Balance on a beam scale is judged by a pointer that floats in a frame at the end of the head. The frame also stops the beam. Design that frame.

Datum: the pointer's middle at balance.
- Pointer: 14 mm high and 5 mm thick, and its tip stands 5 mm out from the head's end wall. It needs 4 to 6 mm of travel up and down, and must not rub at the sides if the beam sits 1.5 mm off centre.
- The balance position must be visible at a glance.
- Fixing: two M4 threads in the end wall, 20 mm apart and 99 mm below the datum. The wall's top edge is 77 mm below the datum.
- The pointer's tip should remain visible from the side.
- Loads: light knocks from the beam when someone steps on or off.
- Seen by every user, and wiped with a damp cloth.
- Quantity: 4,000 a year.

Everything lies in the plane of the end wall, so one flat plate will do: mild steel S235, 2.5 mm thick, laser cut with no bends. The pointer still shows 2.5 mm beyond it.

The window is 24 mm high, which gives the 14 mm pointer 5 mm each way, and 14 mm wide. Halfway up, a tooth on each side narrows it to 10 mm. The teeth mark balance, and they still clear the 5 mm pointer by 2.5 mm a side.

The plate is 42 mm wide at the screws and 130 mm high. It tapers toward the top and leaves 7 mm of steel over the window to take the knocks.

The screw holes are 4.8 mm for M4, so the loop can be shifted 0.4 mm to centre it on the pointer before tightening. Tumbling takes the burrs off before it is powder coated white.

The model, in OpenSCAD:

```openscad
// Trig loop; z = 0 is the top edge of the head's end wall, 77 mm below the pointer's middle at balance.

$fn = 96;

HEAD_TOP = 1388;
BEAM_Z = 1420;
POINTER_Y = 45;
POINTER_H = 14;
POINTER_PLAY = 5;
TRIG_T = 2.5;
TRIG_W = 42;
TRIG_H = 96;
TRIG_SCREWS = [[-10, -22], [10, -22]];

window = BEAM_Z + POINTER_Y - HEAD_TOP;
half = POINTER_H / 2 + POINTER_PLAY;

function xy(p) = [p.x, p.y];
function unit(v) = v / norm(v);

// The arc of radius r that rounds the convex corner p between a and b, counterclockwise.
function arc(a, p, b, r) =
    let (
        u = unit(a - p),
        v = unit(b - p),
        h = acos(u * v) / 2,
        centre = p + unit(u + v) * r / sin(h),
        start = p + u * r / tan(h) - centre,
        from = atan2(start.y, start.x),
        turn = 180 - 2 * h,
        steps = ceil($fn * turn / 360)
    )
    [for (i = [0 : steps]) centre + r * [cos(from + turn * i / steps), sin(from + turn * i / steps)]];

// An outline through the corners [x, y, fillet radius] and their mirror images.
module symmetric(right) {
    corners = concat(right, [for (i = [len(right) - 1 : -1 : 0]) [-right[i].x, right[i].y, right[i].z]]);
    n = len(corners);
    polygon([
        for (i = [0 : n - 1])
            let (p = corners[i], a = corners[(i + n - 1) % n], b = corners[(i + 1) % n])
            each p.z > 0 ? arc(xy(a), xy(p), xy(b), p.z) : [xy(p)]
    ]);
}

module loop() {
    symmetric([[TRIG_W / 2, -34, 3], [TRIG_W / 2, TRIG_H / 2, 30], [TRIG_W / 2 - 6, TRIG_H, 4]]);
}

module opening() {
    symmetric([
        [7, window - half, 1],
        [7, window - 2, 0],
        [5, window, 0],
        [7, window + 2, 0],
        [7, window + half, 1]
    ]);
}

module screws() {
    for (p = TRIG_SCREWS) translate(p) circle(r = 2.4);
}

// The outline is drawn in y and z, the thickness runs along +x.
rotate([90, 0, 90])
    linear_extrude(height = TRIG_T)
        difference() {
            loop();
            opening();
            screws();
        }
```
